Floor and pivot of a motor's data outlet, which is aimed by hand; 10,000 a year. Datum: the foot's mounting face and swivel axis, z up, socket toward -y.
- Foot: bore 16.04 from z = 5.8 down to -6.5. A 15 x 16 x 5 tolerance ring brakes the swivel, a 13 x 1.5 O-ring seals it, and a 16 mm snap ring retains it below.
- Shell: sits at z = 9.5 on a 1.5 mm gasket to be squeezed by a fifth. It is 28 wide, from y = -57.7 to 18.5, with M2.5 threads at (±10.5, -54.9), where its underside steps up to z = 11.8, and at (±10.3, -13). Behind y = 7.9 it narrows to a round nose 15.2 wide, and the floor must too: a driver passes beside the nose to the foot's M3 screws at (±11.3, ±11.3), two at a time.
- Board: underside at z = 22.4, M2 screws at (0, 9.8) and (7.4, -28.5), front corners supported at (±8.6, -45.5). Plugs hang to z = 15.1 near the axis.
- One 2.4 mm cable and two 1 mm cores come up the pivot.
- 100 N up or down on the socket at y = -64. IP67.

The push on the socket sets the shape: 100 N × 64 mm = 6.4 Nm must reach the neck without bending the floor and easing the gasket. Two ribs rise to z = 18.5 along the floor, and short ribs tie them to a collar round the neck. The collar stops at z = 13, under the plugs.

Ribs, posts and neck in one piece suit a zinc die casting, with only the neck turned and the holes drilled. The neck runs the full depth of the foot's bore, over 12 mm, to resist tilting. Its weakest section is at the O-ring groove, with a wall of about 1.5 mm. Even the whole 6.4 Nm there gives only about 41 MPa.

The gasket lies 1.2 mm deep inside a rim. The shell stops on the rim, so the squeeze is a fifth however hard the screws are driven. The 10.5 mm passage has broken edges so that the leads don't chafe.

CAD program (FreeCAD, mm):

```python
"""Module floor."""

import math
import FreeCAD as App
import Part
from FreeCAD import Vector

DRAFT, CORE_DRAFT = 1, 2  # degrees on the outside and on the cores of die castings
SLIP = 0.04
PITCH = {2: 0.4, 2.5: 0.45, 3: 0.5, 4: 0.7, 5: 0.8, 22: 1}
CLEAR = {2: 2.2, 2.5: 2.9, 3: 3.4, 4: 4.5}
GROOVE_W = 2
GROOVE_DEPTH = 1.2
STEM_D = 16
SNAP_D = 15.2
SNAP_T = 1.2
SNAP_PLAY = 0.2
STEM_PROUD = 2.8
JOURNAL_D = 20
FOOT_H = 5.8
FOOT_END = -6.5
FLOOR_PASSAGE_D = 10.5
FLOOR_RING_AT = -3
GRIP_GROOVE_D, GRIP_AT, GRIP_W = 15, -0.4, 5  # the module's tolerance ring
NECK_R = 13
SUNK_D = 5.6
FLOOR_Z = 6
SEAM_Z = 9.5
SHELL_DRAFT = 1.3
SHELL_HALF, SHELL_FRONT, NOSE_BACK, NOSE_LEAN, NOSE_HALF, SHOULDER_Y, FLUTE_CORNER = 14, 51.7, 18.5, 6, 7.6, 7.9, 3.4
STEP_FRONT = 57.7
STEP_SEAM = 11.8
STEP_SEAT = 7.3
STEP_SCREW, SIDE_SCREW = (10.5, -54.9), (10.3, -13)
GASKET_SINK = 1.2
FLOOR_RIM = 0.9
FLOOR_RIB_X, FLOOR_RIB_W, FLOOR_RIB_TOP, FLOOR_RIB_ENDS, FLOOR_COLLAR_R, FLOOR_COLLAR_TOP = 5.8, 1.8, 18.5, (-42, -7.5), 7, 13
COLLAR_RIB_W, COLLAR_RIB_R, COLLAR_RIB_SPREAD = 2.4, 12, 34  # two short ribs tie the long ones to the collar, and carry a push on the socket into the neck
CARD_Z = 22.4
CARD_SCREWS, CARD_RESTS = ((0, 9.8), (7.4, -28.5)), ((-8.6, -45.5), (8.6, -45.5))


def lean(depth, angle=DRAFT):
    return depth * math.tan(math.radians(angle))


def polar(r, angle):
    return r * math.cos(math.radians(angle)), r * math.sin(math.radians(angle))


def half_section(*points):
    """Radii and heights, to be revolved about Z."""
    corners = [Vector(x, 0, z) for x, z in points]
    return Part.Face(Part.makePolygon(corners + corners[:1]))


def ring_section(inner_d, outer_d, z0, z1):
    return half_section((inner_d / 2, z0), (outer_d / 2, z0), (outer_d / 2, z1), (inner_d / 2, z1))


def turned(section):
    return section.revolve(Vector(0, 0, 0), Vector(0, 0, 1), 360)


def drill_depth(m, tap_depth):
    """The tap drill goes a pitch and a half further than the tap."""
    return round(tap_depth + 1.5 * PITCH[m] + 0.1, 1)


def blind_hole(d, tap_depth):
    """A tapped hole with its drill point, down from the origin; d is the thread."""
    r = (d - PITCH[d]) / 2
    depth = drill_depth(d, tap_depth)
    return turned(half_section((0, 0), (d / 2, 0), (d / 2, -tap_depth), (r, -tap_depth), (r, -depth), (0, -depth - 0.6 * r)))


def outline(z, *arcs):
    """A closed wire at height z: arcs (x, y, radius, start, end), joined by straight lines."""
    bends = []
    for x, y, r, start, end in arcs:
        bends.append([Vector(x, y, z) + Vector(*polar(r, angle)) for angle in (start, (start + end) / 2, end)])
    edges = []
    for bend, following in zip(bends, bends[1:] + bends[:1]):
        edges.append(Part.Arc(*bend).toShape())
        if bend[2].distanceToPoint(following[0]) > 1e-6:
            edges.append(Part.makeLine(bend[2], following[0]))
    return Part.Wire(edges)


def rounded_rectangle(z, xy, length, width, r, rotation=0):
    a, b = length / 2 - r, width / 2 - r
    wire = outline(z, (a, b, r, 0, 90), (-a, b, r, 90, 180), (-a, -b, r, 180, 270), (a, -b, r, 270, 360))
    wire.rotate(Vector(0, 0, 0), Vector(0, 0, 1), rotation)
    wire.translate(Vector(xy[0], xy[1], 0))
    return wire


def slot(z, xy, length, width):
    """A slot along Y."""
    x, y = xy
    half = (length - width) / 2
    return outline(z, (x, y + half, width / 2, 0, 180), (x, y - half, width / 2, 180, 360))


def between(*wires):
    """The drafted body between like outlines."""
    return Part.makeLoft(list(wires), True, True)


def rib(angle, r0, r1, z0, z1, w):
    """A radial rib, w wide at its top z1."""
    def top(z, wide):
        xy = polar((r0 + r1) / 2 - (wide - w) / 4, angle)
        return rounded_rectangle(z, xy, r1 - r0 + (wide - w) / 2, wide, 0.45 * wide, angle)
    return between(top(z0, w + 2 * lean(abs(z1 - z0), CORE_DRAFT)), top(z1, w))


STEM_R = (STEM_D - SLIP) / 2
FLOOR_END = FOOT_END - STEM_PROUD
FLOOR_NECK = [(STEM_R - 0.4, FLOOR_END), (STEM_R, FLOOR_END + 0.4), (STEM_R, FOOT_H), (NECK_R + 0.3, FOOT_H)]
FLOOR_GROOVES = [("tolerance ring", GRIP_GROOVE_D, GRIP_AT - 0.1, GRIP_AT + GRIP_W + 0.1), ("O-ring", STEM_D + SLIP - 2 * GROOVE_DEPTH, FLOOR_RING_AT - GROOVE_W / 2, FLOOR_RING_AT + GROOVE_W / 2),
                 ("snap ring", SNAP_D, FOOT_END - SNAP_T - SNAP_PLAY, FOOT_END)]


def cast_neck(tip, shoulder, r, *steps):
    return half_section((0, tip), (STEM_D / 2 + 0.3, tip), *steps, (r - 0.05, shoulder - 0.4), (r, shoulder + 0.5), (0, shoulder + 0.5))


def neck_stock(neck, grooves):
    stock = turned(half_section(*neck, (neck[-1][0], neck[0][1])))
    rings = [turned(ring_section(floor_d, JOURNAL_D + 1, z0, z1)) for _, floor_d, z0, z1 in grooves]
    return stock.multiFuse(rings).removeSplitter()


FLOOR_TOP = SEAM_Z - GASKET_SINK
POST_TAP = 4.5


def module_plan(z, inset=0.0):
    """The shell's outline at height z: a long box with a round nose between two flutes."""
    less = inset + lean(abs(z - SEAM_Z), SHELL_DRAFT)
    nose_y = -lean(abs(z - SEAM_Z), NOSE_LEAN)
    nose_r = NOSE_BACK - inset
    edge = 1.2 if not inset else 0.5
    side_x, front_y = SHELL_HALF - less - edge, less - SHELL_FRONT + edge
    shoulder_y = SHOULDER_Y - less
    flute_r = FLUTE_CORNER + less / 2
    flute_x, flute_y = NOSE_HALF - less + flute_r, shoulder_y + flute_r
    # the rounding between the flute and the nose touches both
    tip_x = NOSE_HALF - less - edge
    tip_y = math.sqrt((nose_r - edge) ** 2 - tip_x ** 2)
    turn = math.degrees(math.atan2(tip_y, tip_x))
    return outline(
        z,
        (side_x, front_y, edge, -90, 0),
        (side_x, shoulder_y - edge, edge, 0, 90),
        (flute_x, flute_y, flute_r, 270, 180),
        (tip_x, nose_y + tip_y, edge, 0, turn),
        (0, nose_y, nose_r, turn, 180 - turn),
        (-tip_x, nose_y + tip_y, edge, 180 - turn, 180),
        (-flute_x, flute_y, flute_r, 0, -90),
        (-side_x, shoulder_y - edge, edge, 90, 180),
        (-side_x, front_y, edge, 180, 270),
    )


def both_sides(xy):
    return [(-xy[0], xy[1]), xy]


def floor_step(z, back):
    less = lean(abs(z - SEAM_Z), CORE_DRAFT)
    length = STEP_FRONT - back - 2 * less
    return rounded_rectangle(z, (0, less - STEP_FRONT + length / 2), 2 * (SHELL_HALF - 0.3 - less), length, 0.8)


def floor_casting():
    body = between(module_plan(FLOOR_Z), module_plan(SEAM_Z))
    body = body.fuse(between(*[floor_step(z, SHELL_FRONT - 2) for z in (FLOOR_Z, SEAM_Z)])).removeSplitter()
    body = body.fuse(between(*[floor_step(z, SHELL_FRONT + 0.1) for z in (SEAM_Z, STEP_SEAM)])).removeSplitter()
    for side in (-1, 1):  # room for the heads of the front screws
        xy = (side * (STEP_SCREW[0] + 2), STEP_SCREW[1] - 2)
        body = body.cut(between(*[rounded_rectangle(z, xy, wide, wide, 2.5) for z, wide in ((FLOOR_Z, 9.8), (STEP_SEAT, 9.5))]))

    # gasket seat, neck, collar, ribs, cable way and the board's posts
    body = body.cut(Part.Face(module_plan(SEAM_Z, FLOOR_RIM)).extrude(Vector(0, 0, -GASKET_SINK)))
    body = body.fuse(turned(cast_neck(FLOOR_END, FOOT_H, NECK_R - 1, (STEM_D / 2 + 0.55, FOOT_H - 0.4)))).removeSplitter()
    body = body.fuse(Part.makeCone(FLOOR_COLLAR_R + 0.2, FLOOR_COLLAR_R, FLOOR_COLLAR_TOP - FLOOR_TOP, Vector(0, 0, FLOOR_TOP))).removeSplitter()
    rib_length = FLOOR_RIB_ENDS[1] - FLOOR_RIB_ENDS[0]
    less = lean(FLOOR_RIB_TOP - FLOOR_TOP)
    for xy in both_sides((FLOOR_RIB_X, sum(FLOOR_RIB_ENDS) / 2)):
        long_rib = between(slot(FLOOR_TOP, xy, rib_length, FLOOR_RIB_W + 2 * less), slot(FLOOR_RIB_TOP, xy, rib_length - 2 * less, FLOOR_RIB_W))
        body = body.fuse(long_rib).removeSplitter()
    body = body.fuse(rib(90, FLOOR_COLLAR_R - 1, CARD_SCREWS[0][1] + 1, FLOOR_TOP, FLOOR_COLLAR_TOP, COLLAR_RIB_W)).removeSplitter()
    for side in (-1, 1):
        body = body.fuse(rib(270 + side * COLLAR_RIB_SPREAD, FLOOR_COLLAR_R - 1.5, COLLAR_RIB_R, FLOOR_TOP, FLOOR_COLLAR_TOP, COLLAR_RIB_W)).removeSplitter()
    r = FLOOR_PASSAGE_D / 2  # both mouths are broken, so that the leads don't chafe
    body = body.cut(turned(half_section((0, FLOOR_END), (r + 0.8, FLOOR_END), (r + 0.2, FLOOR_END + 0.6), (r - 0.2, FLOOR_COLLAR_TOP - 0.6), (r + 0.4, FLOOR_COLLAR_TOP), (0, FLOOR_COLLAR_TOP))))
    for places, r in ((CARD_SCREWS, 2.1), (CARD_RESTS, 1.1)):
        for x, y in places:
            body = body.fuse(Part.makeCone(r + 0.3, r, CARD_Z - FLOOR_TOP, Vector(x, y, FLOOR_TOP))).removeSplitter()
    return body


def make_module_floor():
    body = floor_casting()
    body = body.cut(neck_stock(FLOOR_NECK, FLOOR_GROOVES))
    r = CLEAR[2.5] / 2
    for x, y in both_sides(STEP_SCREW):
        body = body.cut(Part.makeCylinder(r, STEP_SEAM - FLOOR_Z + 2, Vector(x, y, FLOOR_Z - 1)))
    for x, y in both_sides(SIDE_SCREW):
        at = Vector(x, y, FLOOR_Z)
        body = body.cut(Part.makeCylinder(r, SEAM_Z - FLOOR_Z, at))
        body = body.cut(Part.makeCone(SUNK_D / 2, 0, SUNK_D / 2, at))
    for x, y in CARD_SCREWS:
        body = body.cut(blind_hole(2, POST_TAP).translated(Vector(x, y, CARD_Z)))
    return body.removeSplitter()


result = make_module_floor()
Part.show(result)
```
